This plate joins everything on a medical scanner's lift carriage; 150 a year. Datum: middle of its lower back edge, x right as seen from the front, y forward, z up.

- Back, y 0: two rail blocks at z 45 and 210, each with M6 threads, 35 × 35, 8 deep.
- Front, y 15: arm bracket, M8 screws at x ±40, z 156 and 244, tipping moment 100 N m.
- A fixed strip, 68 wide, 0.8 thick, passes at y 13.5.
- Foot, z 0: adjuster base, M5 at x 10 and 28, y 6.2; it pushes up with 240 N at x 63, y −18 and must stand square.
- x 42: M5 × 0.5 sensor at z 134, 4 mm stop pin at z 117, M4 at z 95 and 42.
- Edges x ±48, y 7.5: left M5 at z 30 and 120, right M4 at z 10 and 28.
- Buffers meet z 0 and 255.

Blocks, bracket and edge parts fix a plate of 96 × 255 × 15 mm. Aluminium 6061-T6 keeps the moving mass low. The blank is cut by laser with stock on its foot; the rest is milled.

The strip has to pass between bracket and plate, so a channel 70 mm wide and 2.5 mm deep runs the full height. It leaves 1 mm behind the strip and 0.7 mm in front. The block screws lie in the same lane, so their heads are sunk in 11 mm pockets with 6 mm of metal under them. An M6 × 12 then enters the block by 6 mm of its 8.

The arm's 100 N m becomes 606 N at each block, 165 mm apart. At the lower bracket screws that bends the plate with 606 N × 111 mm = 67 N m. Counted at 12.5 mm thickness and less the holes, that is 32 MPa.

The foot is milled last, square to the back, because the adjuster's direction depends on it.

The model, in CadQuery:

```python
"""Carriage plate. Its foot is milled square to its back, for the base that carries the adjuster's guide rods is screwed to it.
It is drawn lying on its back, from the brief's origin: y here is the brief's z, and z here is the brief's y."""

import cadquery as cq

SHOULDER_Z = 1393
JOINT_GAP = 2
PILLAR_FRONT = 6
RAIL_H = 40
BLOCK_Z = (1205, 1370)
BLOCK_PITCH = 35
PLATE_W, PLATE_T, PLATE_FOOT, PLATE_TOP, CHANNEL_W, CHANNEL_DEEP = 96, 15, 1160, 1415, 70, 2.5
PLATE_BACK = PILLAR_FRONT - RAIL_H
TRIM_SCREW_Z = (30, 120)
BASE_SCREWS = [(10, -40.2), (28, -40.2)]
YOKE_T = 12
SEAT_Z = 1288
SEAT_DOWN = 9
SEAT_SENSOR_X = 42
SEAT_PIN = 4
SENSOR_D = 5
PLATE_EARTH = (42, 95, -90)
PLATE_CLIPS = [(42, 42, 180)]
HANGER_SCREW_Z = (10, 28)
NECK_Z = -31
FOOT_SCREW_PITCH = (80, 88)
PITCH = {2: 0.4, 2.5: 0.45, 3: 0.5, 4: 0.7, 5: 0.8, 6: 1, 8: 1.25, 10: 1.5}
CLEAR = {2: 2.4, 3: 3.4, 4: 4.5, 5: 5.5, 6: 6.6, 8: 9, 10: 11}
DOWN = (0, 0, -1)


def tapped(at, along, m, deep):
    """The cutter for a blind hole with its drill point and thread (plain, at the major diameter)."""
    r, depth = round(m - PITCH[m], 2) / 2, deep + 3 * PITCH[m]
    profile = [(0, -0.5), (m / 2, -0.5), (m / 2, deep), (r, deep), (r, depth), (0, depth + 0.6 * r)]
    tool = cq.Workplane("XZ").polyline(profile).close().revolve(360, (0, 0), (0, 1))
    return tool.val().moved(cq.Plane(origin=at, normal=along).location)


def pinned(d):
    """For a hardened dowel that has to stay put: reamed 0.03 under its size."""
    return round(d - 0.03, 2)


def grid(a, b):
    return [(x * a / 2, y * b / 2) for x in (-1, 1) for y in (-1, 1)]


PLATE_H, BLOCK_SCREW_SEAT, BLOCK_SCREW_HEAD = PLATE_TOP - PLATE_FOOT, 6, 11
BLOCK_SCREWS = [(x, z - PLATE_FOOT + y) for z in BLOCK_Z for x, y in grid(BLOCK_PITCH, BLOCK_PITCH)]
BRACKET_SCREWS = [(x, SHOULDER_Z - JOINT_GAP + NECK_Z - PLATE_FOOT + y) for x, y in grid(*FOOT_SCREW_PITCH)]
SEAT_SENSOR_AT = (SEAT_SENSOR_X, SEAT_Z + YOKE_T / 2 - PLATE_FOOT)
SEAT_PIN_AT = (SEAT_SENSOR_X, SEAT_Z - SEAT_DOWN - SEAT_PIN / 2 - PLATE_FOOT)
PLATE_FACE_HOLES = [tapped((x, y, PLATE_T), DOWN, 4, 10) for x, y, _ in (PLATE_EARTH, *PLATE_CLIPS)]
PLATE_EDGE_HOLES = [tapped((x, 0, PLATE_BACK - y), (0, 1, 0), 5, 15) for x, y in BASE_SCREWS]
TRIM_HOLES = [tapped((-PLATE_W / 2, z, PLATE_T / 2), (1, 0, 0), 5, 12) for z in TRIM_SCREW_Z]
HANGER_HOLES = [tapped((PLATE_W / 2, z, PLATE_T / 2), (-1, 0, 0), 4, 10) for z in HANGER_SCREW_Z]

# the slot strip runs here
channel = cq.Workplane("XY", origin=(0, 0, PLATE_T - CHANNEL_DEEP)).box(CHANNEL_W, PLATE_H, CHANNEL_DEEP, centered=(True, False, False))

plate = (
    cq.Workplane("XY")
    .box(PLATE_W, PLATE_H, PLATE_T, centered=(True, False, False))
    .edges("|Z and >Y")
    .fillet(3)
    .cut(channel)
    .copyWorkplane(cq.Workplane("XY", origin=(0, 0, PLATE_T)))
    .pushPoints(BLOCK_SCREWS)
    .cboreHole(CLEAR[6], BLOCK_SCREW_HEAD, PLATE_T - BLOCK_SCREW_SEAT)
    .pushPoints(BRACKET_SCREWS)
    .hole(8)
    .pushPoints([SEAT_SENSOR_AT])
    .hole(SENSOR_D)
    .pushPoints([SEAT_PIN_AT])
    .hole(pinned(SEAT_PIN))
)
for bore in PLATE_FACE_HOLES + PLATE_EDGE_HOLES + TRIM_HOLES + HANGER_HOLES:
    plate = plate.cut(bore)

result = plate
```
